- Job: the cutting end of a 14 mm twist drill for mild steel and cast iron. It cuts the hole, guides itself in it and carries the chips out.
- Datum: the foremost point of the drill, on its axis.
- Neighbour: a coaxial steel shank with a flat, round end face 13.2 mm across, 118 mm behind the datum. All torque and thrust cross this face.
- Cutting diameter 14 h8; holes up to 75 mm deep.
- Loads: 15 N m and 3,000 N of thrust together, at about 570 rpm, clockwise seen from the shank.
- Poured emulsion or oil, which may fail briefly; stored oiled.
- Users resharpen it on an ordinary drill grinder. It may lose at most 0.06 mm of diameter over 50 mm of regrinding.
- 5,000 a year.

The edge must stay hard when coolant fails, yet take an ordinary wheel, so the body is M2 at 63 to 65 HRC. It is butt welded to the shank before hardening; its last 6.5 mm is a plain 13.2 mm neck that matches the shank's face.

Two flutes are milled on a 77 mm lead, a 30 degree helix. They keep full depth to 92 mm. With the lip corners about 4 mm back, a 75 mm hole leaves 13 mm of open flute.

The web starts at 2.1 mm to keep the chisel edge short and thickens toward the shank for strength. Margins about 1.1 mm wide guide the drill; the land behind them is cleared by 0.35 to 0.85 mm, so along most of the flutes grinding touches only the margins.

Back taper of 0.0008 mm per mm prevents binding and costs 0.04 mm over 50 mm of regrinding. The flanks are conical, at 118 degrees, as a common drill grinder makes them.

The part in CadQuery (millimetres):

```python
"""Body."""

import cadquery as cq
from math import cos, radians, sin, sqrt, tan

DIAMETER = 14
LENGTH = 189
BODY_LENGTH = 111.5
BACK_TAPER = 0.0008  # on the diameter, a mm
NECK_D = 13.2
STEP_CHAMFER = 0.4
WELD_AT = 118
R = DIAMETER / 2
FLUTES = 2
LEAD = 77  # right-handed, a helix of 30 degrees
FLUTE_LENGTH = 110
FLUTE_RUN_OUT = 18
WEB = 2.1  # at the point
WEB_TAPER = 0.014  # a mm
EDGE_ANGLE = -28  # the hook that makes the lip straight
HEEL_ANGLE = 58
MARGIN_ANGLE, CLEARANCE_ANGLE = -22, -9  # the rounded step behind a margin 1 to 1.2 wide
MARGIN_HEIGHT = 0.35
HEEL_DEPTH = 0.85
CLEARANCE_RUN_OUT = 12
PAST_HEEL = 1.5  # the width of the clearance's cut, in widths of the cleared land
OVERCUT = 0.3  # how far a cutter's profile reaches past the metal
SECTIONS = 45
POINT_ANGLE = 118
CONE_ANGLE = 30  # half angle
CONE_SKEW = 2
CONE_REACH = 9  # from the apex to the chisel edge, along the cone's axis
CONE_TILT = POINT_ANGLE / 2 - CONE_ANGLE


def polar(r, angle):
    return cq.Vector(r * cos(radians(angle)), r * sin(radians(angle)), 0)


def body_outline():
    """(x, radius) from the point to the weld."""
    shoulder = BODY_LENGTH - STEP_CHAMFER
    return [(-1, R), (shoulder, R - BACK_TAPER * shoulder / 2), (BODY_LENGTH, NECK_D / 2), (WELD_AT, NECK_D / 2)]


def station(x):
    """The plane of the section at x, turned with the flutes."""
    plane = cq.Plane(origin=(x, 0, 0), xDir=(0, 1, 0), normal=(1, 0, 0))
    return cq.Location(plane) * cq.Location((0, 0, 0), (0, 0, 1), 360 * x / LEAD)


def run_out(x, length):
    """The share of its depth by which a cutter has risen at x."""
    return (max(x - FLUTE_LENGTH + length, 0) / length) ** 2


def arc_into(start, end, tangent):
    """The arc from start that arrives at end along the tangent."""
    chord = (end - start).normalized()
    return cq.Edge.makeTangentArc(start, chord * (2 * chord.dot(tangent)) - tangent, end)


def flute_profile(x):
    """The flute's two walls at x: from the leading edge to the web, and on to the heel."""
    core = (WEB + WEB_TAPER * x) / 2
    rise = cq.Vector(0, -(R - core) * run_out(x, FLUTE_RUN_OUT), 0)
    edge = polar(R + OVERCUT, EDGE_ANGLE) + rise
    floor = cq.Vector(0, -core, 0) + rise
    heel = polar(R - HEEL_DEPTH + OVERCUT, HEEL_ANGLE - 360 / FLUTES) + rise
    along = cq.Vector(-1, 0, 0)
    return [arc_into(edge, floor, along), cq.Edge.makeTangentArc(floor, along, heel)]


def clearance_profile(x):
    """The land at x: the root of the margin, and the arc that falls away from it past the heel."""
    depth = 1 - run_out(x, CLEARANCE_RUN_OUT)
    land = cq.Edge.makeThreePointArc(*(polar(R - depth * (MARGIN_HEIGHT + share * (HEEL_DEPTH - MARGIN_HEIGHT)),
                                             CLEARANCE_ANGLE + share * (HEEL_ANGLE - CLEARANCE_ANGLE)) for share in (0, 1, PAST_HEEL)))
    top = polar(R + OVERCUT + (1 - depth) * MARGIN_HEIGHT, MARGIN_ANGLE)
    return [arc_into(top, land.startPoint(), land.tangentAt(0)), land]


def helical_cut(profile):
    """What a cutter of that profile takes away as it follows the lead."""
    sections = []
    for i in range(SECTIONS):
        x = -1 + (FLUTE_LENGTH + 1.5) * i / (SECTIONS - 1)
        first, second = profile(x)
        start, end = first.startPoint(), second.endPoint()
        out = (start + end).normalized() * R
        corners = [end, end + out, start + out, start]
        back = [cq.Edge.makeLine(a, b) for a, b in zip(corners, corners[1:])]
        sections.append(cq.Wire.assembleEdges([first, second, *back]).moved(station(x)))
    return cq.Solid.makeLoft(sections)


def cone_apex():
    """The apex of the first flank's cone, before that is tilted."""
    radius = CONE_REACH * tan(radians(CONE_ANGLE))
    return cq.Vector(-CONE_REACH, -sqrt(radius**2 - CONE_SKEW**2), -CONE_SKEW)


def turned(shape, i):
    """The shape at the i-th flute."""
    return shape.rotate(cq.Vector(0, 0, 0), cq.Vector(1, 0, 0), 360 * i / FLUTES)


flute, clearance = helical_cut(flute_profile), helical_cut(clearance_profile)
cone = (
    cq.Solid.makeCone(0, LENGTH * tan(radians(CONE_ANGLE)), LENGTH)
    .moved(cq.Location(cq.Plane(origin=cone_apex(), xDir=(0, -1, 0), normal=(1, 0, 0))))
    .rotate(cq.Vector(0, 0, 0), cq.Vector(0, 0, 1), CONE_TILT)
)

body = (
    cq.Workplane("XZ")
    .polyline([(-1, 0), (WELD_AT, 0), *reversed(body_outline())])
    .close()
    .revolve(360, (0, 0, 0), (1, 0, 0))
)
for cutter in (flute, clearance):
    for i in range(FLUTES):
        body = body.cut(turned(cutter, i))
for i in range(FLUTES):
    body = body.intersect(turned(cone, i))

result = body
```
